A drop tester strikes the heel of a shoe. This part is the firm, flat surface beneath the shoe. Positions are from its centre, with +y toward the heel.

- It lies on a 12 mm aluminium base with M8 threads right through at x ±45, y ±145 mm.
- The shoe is up to 300 mm long and 108 mm wide. Its heel ends at y = +132 mm.
- A flat 45 mm striker falls at x = 0, y = +90 mm. Its dead stop is 20.5 mm above the base and must stay 0.5 mm clear of this part.
- The greatest force is 10 kN at that point.
- Clamp feet begin 108 mm to either side of the centre line.
- Nothing may stand proud under the sole or below the base.
- Indoor use; one a year.

The striker's stop leaves room for exactly 20 mm of thickness. Rolled 20 mm plate can be more than 0.5 mm too thick, and the striker could then hit it. So I start from 25 mm plate and have both faces milled flat, to a thickness of 20 mm +0/−0.1. Mild steel puts 5.7 kg directly under the blow and resists dents. At 10 kN the 45 mm striker presses with only 6.3 MPa.

The outline is 115 × 320 mm. It supports the 108 mm sole across its full width and stays well inside the clamp feet. The toe of a 300 mm shoe overhangs by 8 mm. For one plate, laser cutting needs no tooling. Milling, drilling and countersinking follow, and blackening protects the steel indoors.

The four holes are 9 mm, with 18.4 mm countersinks for M8 screws. The heads lie about 0.2 mm below the surface, so the sole rests on the plate and not on the screws. A 30 mm screw passes through the plate and ends about 1.8 mm above the underside of the base. The corners have a 2 mm radius.

The model, in CadQuery:

```python
"""Anvil."""

import cadquery as cq

CLEAR = {3: 3.4, 4: 4.5, 5: 5.5, 6: 6.6, 8: 9, 12: 13.5}
COUNTERSINK = {4: 9.4, 5: 11.6, 8: 18.4}  # for ISO 10642
CORNER = 2  # of plates; their cut edges are deburred by hand
ANVIL_W = 115
ANVIL_L = 320
ANVIL_T = 20
ANVIL_SCREWS = [(x, y) for x in (-45, 45) for y in (-145, 145)]

anvil = (
    cq.Workplane("XY")
    .box(ANVIL_W, ANVIL_L, ANVIL_T, centered=(True, True, False))
    .edges("|Z")
    .fillet(CORNER)
    .faces(">Z")
    .workplane(origin=(0, 0, ANVIL_T))
    .pushPoints(ANVIL_SCREWS)
    .cskHole(CLEAR[8], COUNTERSINK[8], 90)
)

result = anvil
```
